A mulching rotor throws stems against the wall behind it, and we want them broken there. Please design the fixed edge that does this, as a wearing part that can be changed.

Datum: rotor axis, middle of the head. The teeth run on a 400 mm circle. There are 28, each 52 mm wide, at 45 mm pitch, set evenly about the middle. The wall's face is vertical, 237 mm behind the axis, flat from 29 mm below it to 120 above, and 1,300 mm wide. It is 6 mm thick. Four M16 × 25 bolts come through it from behind, 75 mm above the axis, at 120 and 540 mm each side of the middle; there is no room for nuts in the chip space.

Allow blows of 10 kN along the wall, with sand and stones. 300 a year.

Sand and stones call for wear steel of 450 HB, and the laser cuts the whole edge in one pass.

Between the cutting circle and the wall there are 37 mm. A 20 mm plate leaves 17 mm to the teeth: close enough to break a stem, with room for chips. The thickness also carries the M16 threads, so the bolts' heads stay behind the wall and 19 mm of thread is in use. A blow of 10 kN falls on one spot. At the very end of the plate, with only the two nearest bolts counted, the outer one takes 10 × 510 / 420 = 12.1 kN. That is 12,100 / 157 = 77 MPa of shear, which even a soft bolt of class 4.6 stands, at about 140 MPa.

The lower edge is a zigzag, with fourteen points 90 mm apart and 35 mm deep. Each rotor tooth passes the middle of one slanting flank, so a stem is sheared along a slope and not hit square along its whole width. The points reach 25 mm below the axis, where the wall is still flat behind them. The plate is 1,260 mm long, which leaves 20 mm at each end.

The model, in FreeCAD:

```python
"""Counter cutter. x runs along the head from its middle and y up, from 20 above the rotor's axis; z = 0 is the middle of the thickness."""

import math
import FreeCAD as App
import Part
from FreeCAD import Vector


def grid(us, vs):
    return [(u, v) for u in us for v in vs]


ROTOR_AT = (0, -20)
TEETH = 28
TOOTH_PITCH = 45
CUTTER_BOLTS = grid((-540, -120, 120, 540), [55])  # M16 threads, drawn at their outside diameter


def ring_of(corners):
    """Each corner with the one before and the one after it."""
    return zip(corners[-1:] + corners[:-1], corners, corners[1:] + corners[:1])


def outline(corners, z=0):
    """A face of straight sides and rounded corners."""
    edges, ends = [], []
    for before, corner, after in ring_of(corners):
        at, r = Vector(corner[0], corner[1], z), corner[2]
        a = (Vector(before[0], before[1], z) - at).normalize()
        b = (Vector(after[0], after[1], z) - at).normalize()
        half = math.acos(max(-1, a.dot(b))) / 2
        back = r / math.tan(half)
        ends.append((at + a * back, at + (a + b).normalize() * (r / math.sin(half) - r), at + b * back))
    for _, (start, middle, end), following in ring_of(ends):
        edges.append(Part.Arc(start, middle, end).toShape())
        edges.append(Part.LineSegment(end, following[0]).toShape())
    return Part.Face(Part.Wire(edges))


def plate(corners, t):
    """A flat plate about z = 0."""
    return outline(corners, -t / 2).extrude(Vector(0, 0, t))


def holes(places, d, reach=50):
    return [Part.makeCylinder(d / 2, 2 * reach, Vector(x, y, -reach)) for x, y in places]


part = plate([(630, 80, 5), (-630, 80, 5)] + [(-630 + TOOTH_PITCH * k, ROTOR_AT[1] + 10 - 35 * (k % 2), 3) for k in range(TEETH + 1)], 20)
part = part.cut(holes(CUTTER_BOLTS, 16))

result = part
Part.show(result)
```
